A trolley docks at the front right corner of a packing cell. This piece guides its tongue and holds the trolley in line.

- The tongue is 70 mm high and 12 thick. It slides in level from the front, centred 900 above the floor, along the outer side of the front right leg.
- The leg is a 90 mm square tube in stainless 304, with 8 mm corner radii.
- The tongue must be guided for at least 50 mm ahead of the leg's front face.
- A clear pane starts 60 mm behind that face; stay ahead of it.
- The trolley pushes with up to 100 N, up, down or towards the leg.
- The hall is wiped down daily, and hands pass close by.
- 20 a year.

The tongue needs a floor and two sides, so the piece is a channel lying on its back against the leg. It is 84 mm high outside and 78 inside, which leaves 4 mm above and below the tongue. Centred, the tongue also just clears the 4 mm inner bend radii. Pushed up or down, its edge can ride up on one by up to 4 mm, and 11 mm of flange still holds it.

It is 110 mm long: 58 ahead of the leg and 52 beside it. About 44 of those lie on the leg's flat side, where it is welded. Stainless 304 matches the leg and needs no paint.

At the front end 100 N acts 66 mm from the leg's flat, so 6.6 Nm. The 18 mm flanges keep that to about 13 MPa; a flat 3 mm strip of the same height would see 52.

Laser cutting and two bends need no tooling. Tumbling takes the burrs off the edges, but it would leave the flanges' four free corners square, and the front two jut out 58 mm where hands pass. So all four are rounded to 5 mm in the laser-cut blank; that leaves 53 mm of full flange ahead of the leg.

The model, in CadQuery:

```python
"""Docking bracket. x runs back from its front end, y up from the tongue's middle, and z out from the leg's side."""

import cadquery as cq

DOCK_L = 110
DOCK_H = 84
DOCK_W = 18
DOCK_T = 3
DOCK_R = 5  # the flanges' free corners, rounded in the blank as hands pass them

r = 2 * DOCK_T + 1

channel = (
    cq.Workplane("XY")
    .box(DOCK_L, DOCK_H, DOCK_W, centered=(False, True, False))
    .edges("|X and <Z")
    .fillet(r)
)
inside = (
    cq.Workplane("XY", origin=(0, 0, DOCK_T))
    .box(DOCK_L, DOCK_H - 2 * DOCK_T, DOCK_W - DOCK_T, centered=(False, True, False))
    .edges("|X and <Z")
    .fillet(r - DOCK_T)
)

result = channel.cut(inside).edges("|Y and >Z").fillet(DOCK_R)
```
